Body of a two-headed diaphragm pump, 300 a year. Datum: crank axis (y) at the middle of the pump; the rods work along x.

- Crank and rods sweep a radius of 27.5 mm between y = −20 and 10.5.
- The diaphragms lie at x = ±60, centred at y = −5.5 on the +x end and y = +5.5 on the other. Each is clamped between radius 41 and 46, and inside that it moves 4 mm inward. Its fabric must not chafe.
- Each head is held by four M5 screws on a 72 mm square round its diaphragm's centre. When it is evacuated, the outside air presses it onto the body with about 530 N.
- Motor on the −y side: spigot 83 × 2 mm, four M6 screws on a 73.5 mm square, shaft collar 17 mm.
- A screw with a 17 mm washer is fitted to the crank's end from the +y side.
- Four M6 screws from below, at x = ±20, y = ±38.
- The inside must breathe.

One section runs the whole length, so I saw 120 mm pieces from a 6063-T6 extrusion, 104 mm square with a 70 mm bore. The swept corner lies √(20² + 27.5²) = 34 mm from the bore's axis, so 1 mm is left. The four thick corners hold all the threads: the M6 holes, 12 mm deep, lie beside the bore and never break into it.

The ends are milled, and each gets a recess of 82 mm, 12 mm deep, so the diaphragm's free part can move inward. The recesses are offset by 5.5 mm to opposite sides and leave at least 5.5 mm of wall. Their rims are rounded to 1 mm, because the fabric rolls over that edge at every stroke.

The motor's side has the spigot recess and a 30 mm hole for the shaft. On the far side one 20 mm hole does two jobs: the crank screw and its washer go in through it, and afterwards the case breathes through it.

CAD program (build123d, mm):

```python
"""Crankcase."""

from build123d import *

G14, G18 = 13.16, 9.73  # ISO 228 pipe threads
CASE_L = 120
CASE = 104
CASE_CORNER = 4
CASE_BORE = 70
CASE_SEAT = 12
BREATHER = 20
ROD_Y = 5.5
FREE_R = 41
EDGE_R = 1
HEAD_BOLTS = 72
DRIVE_BOLTS = 73.5
DRIVE_SPIGOT = (83, 2.5)
DRIVE_HOLE = 30
CASE_BOLTS = (40, 76)
THREAD = {2: (0.4, 1.6), 2.5: (0.45, 2.05), 3: (0.5, 2.5), 4: (0.7, 3.3), 5: (0.8, 4.2), 6: (1, 5), G18: (0.907, 8.8), G14: (1.337, 11.8)}


def grid(pitch, at=(0, 0), z=0):
    return [Pos(at[0] + i * pitch[0] / 2, at[1] + j * pitch[1] / 2, z) for i in (-1, 1) for j in (-1, 1)]


def each(frames, places, then=Pos()):
    return [frame * place * then for frame in frames for place in places]


def holes(places, d, depth=None):
    with Locations(*places):
        Hole(d / 2, depth)


def tapped(places, d, depth):
    pitch, core = THREAD[d]
    holes(places, d, depth)
    holes(places, core, depth + 3 * pitch)


HEADS = [Rot(Z=a) * Pos(CASE_L / 2, -ROD_Y, 0) * Rot(Y=90) for a in (180, 0)]  # first stage, second stage
HEAD_SCREWS = grid((HEAD_BOLTS, HEAD_BOLTS))
DRIVE_FACE, CASE_BACK = (Pos(0, s * CASE / 2, 0) * Rot(X=-90 * s) for s in (-1, 1))
DRIVE_SCREWS = grid((DRIVE_BOLTS, DRIVE_BOLTS))

with BuildPart() as part:
    with BuildSketch(Plane.YZ):
        RectangleRounded(CASE, CASE, CASE_CORNER)
        Circle(CASE_BORE / 2, mode=Mode.SUBTRACT)
    extrude(amount=CASE_L / 2, both=True)
    holes(HEADS, 2 * FREE_R, CASE_SEAT)
    fillet([e for e in part.edges(Select.LAST).filter_by(GeomType.CIRCLE) if abs(e.arc_center.X) > CASE_L / 2 - 0.1], EDGE_R)
    tapped(each(HEADS, HEAD_SCREWS), 5, 11)
    holes([DRIVE_FACE], *DRIVE_SPIGOT)
    holes([DRIVE_FACE], DRIVE_HOLE, CASE / 2)
    tapped(each([DRIVE_FACE], DRIVE_SCREWS) + grid(CASE_BOLTS, z=-CASE / 2), 6, 12)
    holes([CASE_BACK], BREATHER, CASE / 2)  # the crank screw goes in through it

result = part.part
```
